A welded rim of 25 mm square stainless tube runs round the hull of a mine vehicle and takes its knocks against rubble. This is the length along the left flank, behind the shoulder, and two are needed a year. With its rear joint's centre as datum, the front joint's centre lies 378.3 mm forward and 149 mm lower, at the same distance from the hull's middle; the wall behind it is 12.5 mm inboard of that line. At the rear the next tube heads 139.6 mm back, 78.5 inboard and 129 up; at the front the next heads 183.7 forward, 39 inboard and 31 up. Each tube lies with its width level. The drive can press it against a stone with 1.6 kN.

The joints lie 407 mm apart. I saw the piece from the same 25 mm square 304 tube as its neighbours and mitre both ends.

The next tubes turn away by about 30 degrees at the rear and 33 at the front, out of the flank's plane. Each cut bisects its angle, so the cut faces lie flat on each other. At the front the sections match to within 2 degrees. At the rear they are rolled by about 15, since every width stays level, and the welder must fill steps of about 2 mm at the corners.

The wall is 1 mm. If all of the 1.6 kN lands in the middle and the ends are held, the moment is 1,600 × 407 / 8 = 81 N m. On a section modulus of about 700 mm³ that is some 116 MPa, against a yield of 210. The hull's wall lies behind the tube and helps, so bending asks for no thicker tube. A stone's point will still dent the flat face, which starts to give way at about π × 210 × 1² = 660 N. I accept dents in a rim that is there to take knocks; a thicker wall would lessen them, but add mass. There are no holes: nothing is screwed to it, and water stays out.

The model, in OpenSCAD:

```openscad
// Left rear rim.

$fn = 96;

X = [1, 0, 0];
Z = [0, 0, 1];
FLOOR_T = 1.5;
// the floor rises toward the tail
SLOPE_X = -1110;
SLOPE_ANGLE = 42;
SLOPE_LENGTH = 455;
// the flanks run in from the shoulder to the nose
HALF_WIDTH = 300;
SHOULDER_X = -945;
TAPER = 12;
RIM = 25;
RIM_WALL = 1;

function unit(v) = v / norm(v);

// A point on the left flank's outer face, or that far outside it.
function flank(x, z, out = 0) =
    x == SHOULDER_X
        ? [x + out * tan(TAPER / 2), HALF_WIDTH + out, z]
        : [x, min(HALF_WIDTH + out, HALF_WIDTH + out / cos(TAPER) - (x - SHOULDER_X) * tan(TAPER)), z];

RIM_TAIL_X = SLOPE_X - SLOPE_LENGTH * cos(SLOPE_ANGLE) - FLOOR_T * sin(SLOPE_ANGLE) - RIM / 2;
RIM_LINE = [
    [RIM_TAIL_X, 234, 922],
    flank(-1322, 793, RIM / 2),
    flank(SHOULDER_X, 644, RIM / 2),
    flank(-760, 675, RIM / 2)
];

module rounded_square(width, height, r) {
    offset(r = r)
        square([width - 2 * r, height - 2 * r], center = true);
}

// Cold-formed square tube along x.
module square_tube(side, wall, start, end) {
    translate([start, 0, 0])
        rotate([90, 0, 90])
            linear_extrude(height = end - start)
                difference() {
                    rounded_square(side, side, 2 * wall);
                    rounded_square(side - 2 * wall, side - 2 * wall, wall);
                }
}

// A block that stands on the plane through origin, on the side of its normal.
module mitre_cutter(origin, normal, size = 4 * RIM) {
    translate(origin)
        rotate([0, acos(normal.z / norm(normal)), atan2(normal.y, normal.x)])
            translate([-size / 2, -size / 2, 0])
                cube(size);
}

i = 1;

before = RIM_LINE[i - 1];
a = RIM_LINE[i];
b = RIM_LINE[i + 1];
after = RIM_LINE[i + 2];

// The frame of the tube: x along it, y level.
x_dir = unit(b - a);
y_dir = unit(cross(Z, x_dir));
z_dir = cross(x_dir, y_dir);
function to_local(v) = [v * x_dir, v * y_dir, v * z_dir];

length = norm(b - a);

difference() {
    square_tube(RIM, RIM_WALL, -RIM, length + RIM);
    mitre_cutter([0, 0, 0], -(X + unit(to_local(a - before))));
    mitre_cutter([length, 0, 0], X + unit(to_local(after - b)));
}
```
